- The lower layer of a float that helps hold a survey vehicle up at 2,000 m, under 20 MPa.
- Datum: the vehicle's mid-length, and the plane of the float's tie rods.
- Three 8 mm rods cross the vehicle in that plane, at 190, 334 and 478 mm. The upper layer lies on the same plane.
- Side plates stand 600 mm apart and end at 575 mm.
- Upright thrusters with 160 mm ducts work below the float, at mid-length, 206 mm each side of the centre line. They draw their water from above, and two 6 mm cables rise beside that stream.
- Cables run from 86 mm below the rod plane downward.
- A pressure vessel lies under the float along the centre line, its top 83 mm below the rod plane. At 165 mm a steel strap 25 mm wide goes over it and reaches up to 75 mm below that plane.
- At the bow, four leads of up to 5 mm go up through the float at 440 mm on the centre line.
- Two a year, one for each end of the vehicle.

Ordinary foam crushes at 20 MPa, so this is rigid epoxy syntactic foam of 0.40 g/cm³, rated for 2,000 m and milled from block. The layer is 472 × 600 × 73 mm, about 19 litres, and lifts 19 × 0.625 = 12 kg. The vessel's strap is only 75 − 73 = 2 mm below it, so the layer can't go deeper.

The joint between the layers lies in the plane of the rods. Each rod's 10 mm way is then half a groove in an open face. A long drill would have to hold its line through 600 mm of foam.

The inner end starts 103 mm from mid-length, 23 mm clear of the ducts as seen from above. A notch 374 mm wide sets it back to 162 mm, which gives the thrusters more water and the two cables a way up. A 34 mm hole at 440 mm takes the bow leads. The stern has no use for it, but with it one shape serves both ends.

CAD program (CadQuery, mm):

```python
"""Float base."""

import cadquery as cq

INNER = 300
PLATE_END = 575
ROD_Z = 663
ROD_PITCH = 144
ROD_X = [190 + k * ROD_PITCH for k in range(3)]
FLOAT_FOOT = 590
FLOAT_START = 103
NOTCH_X, NOTCH_HALF, NOTCH_ROUND, ROD_WAY = 162, 187, 12, 10
CABLE_WAY_X = 440
CABLE_WAY_D = 34

z0 = FLOAT_FOOT - ROD_Z
z1 = 0

slab = (
    cq.Workplane("XY", origin=(FLOAT_START, 0, z0))
    .box(PLATE_END - FLOAT_START, 2 * INNER, z1 - z0, centered=(False, True, False))
)
notch = (
    cq.Workplane("XY", origin=(0, 0, z0))
    .box(NOTCH_X, 2 * NOTCH_HALF, z1 - z0, centered=(False, True, False))
    .edges("|Z and >X")
    .fillet(NOTCH_ROUND)
)
rod_ways = (
    cq.Workplane("XZ")
    .pushPoints([(x, 0) for x in ROD_X])
    .circle(ROD_WAY / 2)
    .extrude(INNER, both=True)
)
cable_way = (
    cq.Workplane("XY", origin=(CABLE_WAY_X, 0, z0))
    .circle(CABLE_WAY_D / 2)
    .extrude(z1 - z0)
)

result = slab.cut(notch).cut(rod_ways).cut(cable_way)
```
